- The part joins a push rod to the cross pin that works two grabber jaws under water.
- Datum: the cross pin's axis; "back" is toward the rod.
- Cross pin: 4.46 mm.
- Jaw levers: together 9 mm thick along the pin and 9.5 mm wide. They lie square to the rod when shut. When open, each slopes back from the pin at 45 degrees, one to each side.
- Rod: 7.96 mm stainless steel. Its shoulder lies 14 mm back, with a centring nose of 4.96 mm, 2.2 mm long, ahead of it.
- Room: 10 mm each side of the rod's axis, between fixed ears.
- Loads: up to 2 kN along the rod; 373 N sideways at the pin if one jaw alone is blocked.
- Salt water. 1,500 a year.

The levers need room behind the pin just where the rod needs metal. The throat's floor is therefore a ridge, 7.25 mm back on the axis and falling away at 45 degrees on both sides, along the open levers. A flat floor that cleared them would lie more than 11 mm back and break into the rod's nose hole. With the ridge, 1.2 mm of metal remains there.

The clevis is milled from 316, like the rod, so the two can be laser-welded all round. A 5 mm hole centres the rod for that. With a 1.5 mm deep weld, the side load gives 373 x 14/42 mm³ = 124 MPa.

- **Gap:** 9.3 mm, 0.15 mm clear on each side of the levers.
- **Cheeks:** 2.85 mm thick and 9 mm wide. Beside the 4.5 mm holes, 2 kN makes 78 MPa.
- **Nose:** rounded about the pin.

The model, in build123d:

```python
"""Clevis."""

from math import radians, tan
from build123d import *

LEAD_IN = 0.3
POINT = 0.3  # height of a 118 degree drill point, in diameters
OPEN_ANGLE = 45
CROSS_PIN_HOLE = 4.5
CLEVIS_W, CLEVIS_T, CLEVIS_BACK, CLEVIS_GAP, CLEVIS_RIDGE = 9, 15, 14, 9.3, 7.25
NOSE_HOLE = 5
NOSE_DRILL = 2.6


def clevis_plan():
    with BuildSketch() as plan:
        Circle(CLEVIS_W / 2)
        Rectangle(CLEVIS_W, CLEVIS_BACK, align=(Align.CENTER, Align.MAX))
    return plan.sketch


def clevis_throat():
    """The room for the levers; its floor is a ridge that follows them when they stand open"""
    drop = CLEVIS_RIDGE + CLEVIS_W * tan(radians(OPEN_ANGLE))
    with BuildSketch() as throat:
        Polygon((0, -CLEVIS_RIDGE), (CLEVIS_W, -drop), (CLEVIS_W, CLEVIS_W), (-CLEVIS_W, CLEVIS_W), (-CLEVIS_W, -drop), align=None)
    return throat.sketch


with BuildPart() as clevis:
    extrude(clevis_plan(), CLEVIS_T / 2, both=True)
    extrude(clevis_throat(), CLEVIS_GAP / 2, both=True, mode=Mode.SUBTRACT)
    with Locations((0, 0, CLEVIS_T / 2)):
        CounterSinkHole(CROSS_PIN_HOLE / 2, CROSS_PIN_HOLE / 2 + LEAD_IN, counter_sink_angle=90)
    with BuildSketch(Plane.XY):  # for the rod's nose
        with Locations((0, -CLEVIS_BACK)):
            Polygon((0, 0), (NOSE_HOLE / 2, 0), (NOSE_HOLE / 2, NOSE_DRILL), (0, NOSE_DRILL + POINT * NOSE_HOLE), align=None)
    revolve(axis=Axis.Y, mode=Mode.SUBTRACT)

result = clevis.part
```
